Three wire terminals and a leakage sensor at the load end of a 240 V breaker need an enclosure, 300,000 a year. Measure from its centreline, front and underside. It slides upward, over lugs and board already in place, between housing cheeks 42.7 mm apart, to a ceiling at 38 mm with a 5 mm wide cross rib at depth 9.7, reaching down to 33.5; depth is limited to 43 mm. Lugs 9.8 wide, 19.1 deep and 9.6 mm tall stand at 0 and ±14.3, fronts at depth 8.9, undersides at height 6.7. Their M7 screws, 12 mm long, are driven from the front at height 11.5 with 4.6 N m, and back out 7 mm. Insulated wires up to 4 AWG enter from below at depth 19.4. A board 38.2 × 31 × 1.6 mm stands at depth 30.15, lower edge at 6.7; its 18.4 mm coils reach forward to 18.5 at height 28.6. A 5 mm jacketed pigtail leaves the back at height 30.7. Rivets of 2.5 mm cross at depths 9.3 and 37, height 3.9.

The case must keep three live terminals apart, hold the lugs against the screwdriver and slide on over lugs and board already in place. It is moulded in BMC, which insulates and does not soften beside a hot terminal.

Each lug has a well of its own with 0.1 mm of play per side at the bottom, so the well's walls take the 4.6 N m. At least 4 mm of material stands between the wells over the height of the lugs. Their mouths are flared, because all three lugs enter at once and unseen. Barriers 2.2 mm thick rise 4 mm above the wells, except where the coils need the room.

The wire ports narrow from 10.4 to 8.8 mm for the insulation, then to about 7 mm, which leads the strands into the lug. Screw holes are 7.6 mm wide. A screw backed out by 7 mm still ends 3.9 mm behind the front.

Side grooves 2.3 mm wide guide the board. At the back a 4.5 mm channel, open at the top, pinches the pigtail's 5 mm jacket.

CAD program (build123d, mm):

```python
"""Module case."""

from math import copysign
from build123d import *

PITCH = 25.4
HALF = PITCH / 2
DRAFT = 0.5
ROOM = 8.5
HEEL_Z = 33.25
MODULE_X, MODULE_Y, MODULE_Z = HALF + ROOM, 43, 38
RIVET_D = 2.5
MODULE_RIVETS = [(9.3, 3.9), (37, 3.9)]
THICK = 1.52
SHIELD_T = 0.38
FLANGE_T = 0.8
LUG_X, LUG_Y, LUG_Z, LUG_W, LUG_L, LUG_H = (-14.3, 0, 14.3), 8.9, 6.7, 9.8, 19.1, 9.6  # the neutral lug lies level with the others
LUG_ROOF = 7
LUG_FLOOR = 3.6
WINDOW_W = 7.2
SCREW_D = 7
BAYS, BAY_H, SILL_Y, SILL_Z = [(-14.55, 10.1), (0, 12.4), (14.55, 10.1)], 15.5, 5.5, 7.5
PORT, DECK, BARRIER_Z, BARRIER_T = 8.8, 20.5, 24.5, 2.2  # the ports take insulated 4 AWG
TANG_Y = 9.7
RIB_W = 5
RIB_Z = 33.5
BOARD_Y = 30.15
BOARD_T = 1.6
RING_Z = 28.6
CORE_OD = 17.2
CORE_H = 3.2
BUILD = 0.6
CUP_T = 0.6
PIGTAIL_Z = 30.7
JACKET_D = 5
CHANNEL_W, CHANNEL_L = 4.5, 4  # pinches the pigtail's jacket
CUT = Mode.SUBTRACT
SCREW_Z = LUG_Z + LUG_H / 2
TANG_REAR = LUG_Y + LUG_L - LUG_FLOOR - THICK / 2
SCREW_HOME = TANG_REAR - THICK / 2
CUP_H = CORE_H / 2 + 0.05 + CUP_T
SENSE_Y = BOARD_Y - FLANGE_T - SHIELD_T - 2 * (CUP_H + BUILD)
NEUTRAL_Y = SENSE_Y - SHIELD_T - CORE_H - 2 * BUILD


def rect(u0, u1, v0, v1):
    return [(u0, v0), (u1, v0), (u1, v1), (u0, v1)]


def both_sides(points):
    return points + [(-p[0], *p[1:]) for p in reversed(points)]


def outline(points, radius=0):
    """A polygon with rounded corners; a third number gives a corner its own radius."""
    with BuildSketch() as sketch:
        Polygon(*[p[:2] for p in points], align=None)
        for u, v, *own in points:
            if r := (own or [radius])[0]:
                fillet(sketch.vertices().sort_by_distance((u, v))[0], r)
    return sketch.face()


def disc(centre, d):
    return Pos(*centre) * Face(Wire.make_circle(d / 2))


def drafted(face, start, end, mode=Mode.ADD, plane=Plane.XY):
    """Extrudes a moulded feature, which narrows by the draft from start to end."""
    prism = Solid.extrude(face, (0, 0, abs(end - start)))
    prism = prism.draft(prism.faces().filter_by(Axis.Z, reverse=True), Plane.XY, DRAFT)
    add(plane.offset(start) * (prism if end > start else prism.mirror(Plane.XY)), mode=mode)


def straight(face, start, end, mode=Mode.ADD, plane=Plane.XY):
    extrude(plane.offset(start) * face, end - start, mode=mode)


def funnel(stages):
    """A room of rounded rectangles: (middle, height, width, depth, corner radius) for each stage."""
    loft([Pos(*middle, z) * outline(rect(-w / 2, w / 2, -d / 2, d / 2), r) for middle, z, w, d, r in stages], ruled=True)


def make_module_rooms():
    """The inside of the ground-fault module, open to the top. Each lug is led into a well of its own"""
    inside = MODULE_X - 1.4
    with BuildPart() as rooms:
        drafted(outline(rect(-inside, inside, 2.2, BOARD_Y - 1.75), 0.6), MODULE_Z, DECK)
        drafted(outline(rect(1.8 - inside, inside - 1.8, 20, BOARD_Y + 1)), MODULE_Z, DECK)
        for x in -LUG_X[2] / 2, LUG_X[2] / 2:
            drafted(outline(rect(x - BARRIER_T / 2, x + BARRIER_T / 2, 0, BOARD_Y)), DECK, BARRIER_Z, CUT)
        drafted(outline(rect(-10, 10, NEUTRAL_Y - 0.6, BOARD_Y + 0.5)), BARRIER_Z + 1, DECK + 1.6)  # lower under the toroids
        straight(disc((0, RING_Z), CORE_OD + 2 * BUILD + 0.3), 0.5 - NEUTRAL_Y, -BOARD_Y, plane=Plane.XZ)
        drafted(outline(rect(1.8 - inside, inside - 1.8, BOARD_Y, MODULE_Y - 2), 0.6), MODULE_Z, LUG_Z)
        drafted(outline(rect(0.2 - inside, inside - 0.2, BOARD_Y - 0.35, BOARD_Y + BOARD_T + 0.35)), MODULE_Z, LUG_Z)
        drafted(outline(rect(-4.5, 4.5, MODULE_Y - CHANNEL_L, MODULE_Y), 1), LUG_Z, MODULE_Z, CUT)
        for x in LUG_X:
            flare = 0.2 if x else 0.8
            funnel([((x, LUG_Y + LUG_L / 2), LUG_Z, LUG_W + 0.2, LUG_L + 0.2, 0.5), ((x, LUG_Y + LUG_L / 2), DECK - 2.5, LUG_W + 0.4, LUG_L + 0.4, 0.5),
                    ((x - copysign(0.8 - flare, x) / 2, LUG_Y + LUG_L / 2 - 0.45), DECK, LUG_W + 0.9 + flare, LUG_L + 1.4, 0.5)])
    return rooms.part


def make_wire_ports():
    """Flared ports that take the insulation and lead the strands into the lugs"""
    front = LUG_Y + LUG_ROOF
    with BuildPart() as ports:
        for middle in [(x, (front + SCREW_HOME) / 2) for x in LUG_X]:
            funnel([(middle, 0, PORT + 1.6, PORT + 1.6, 3.8), (middle, 1, PORT, PORT, 3), (middle, 4.5, PORT - 0.2, PORT - 0.2, 2.9),
                    (middle, LUG_Z, WINDOW_W - 0.2, SCREW_HOME - front, 2.1)])
    return ports.part


with BuildPart() as case:
    straight(outline(rect(-MODULE_X, MODULE_X, 0, MODULE_Y)), 0, MODULE_Z)
    add([make_module_rooms(), make_wire_ports()], mode=CUT)
    drafted(outline(rect(-PITCH, PITCH, TANG_Y - RIB_W / 2 - 0.2, TANG_Y + RIB_W / 2 + 0.2)), MODULE_Z, RIB_Z - 0.25, CUT)
    for (middle, width), x in zip(BAYS, LUG_X):
        for bottom, depth in (-1, SILL_Y), (SILL_Z, LUG_Y - 1.8):
            drafted(outline(rect(middle - width / 2, middle + width / 2, bottom, BAY_H)), 0, -depth, CUT, Plane.XZ)
        straight(disc((x, SCREW_Z), SCREW_D + 0.6), 0, -LUG_Y, CUT, Plane.XZ)
    channel = both_sides([(JACKET_D / 2 + 0.4, MODULE_Z + 1), (CHANNEL_W / 2, HEEL_Z), (CHANNEL_W / 2, PIGTAIL_Z - JACKET_D / 2, 2.1)])
    straight(outline(channel), -MODULE_Y, CHANNEL_L - MODULE_Y, CUT, Plane.XZ)
    for rivet in MODULE_RIVETS:
        for x in -MODULE_X, MODULE_X:
            drafted(disc(rivet, RIVET_D + 0.5), x, 0, CUT, Plane.YZ)

result = case.part
```
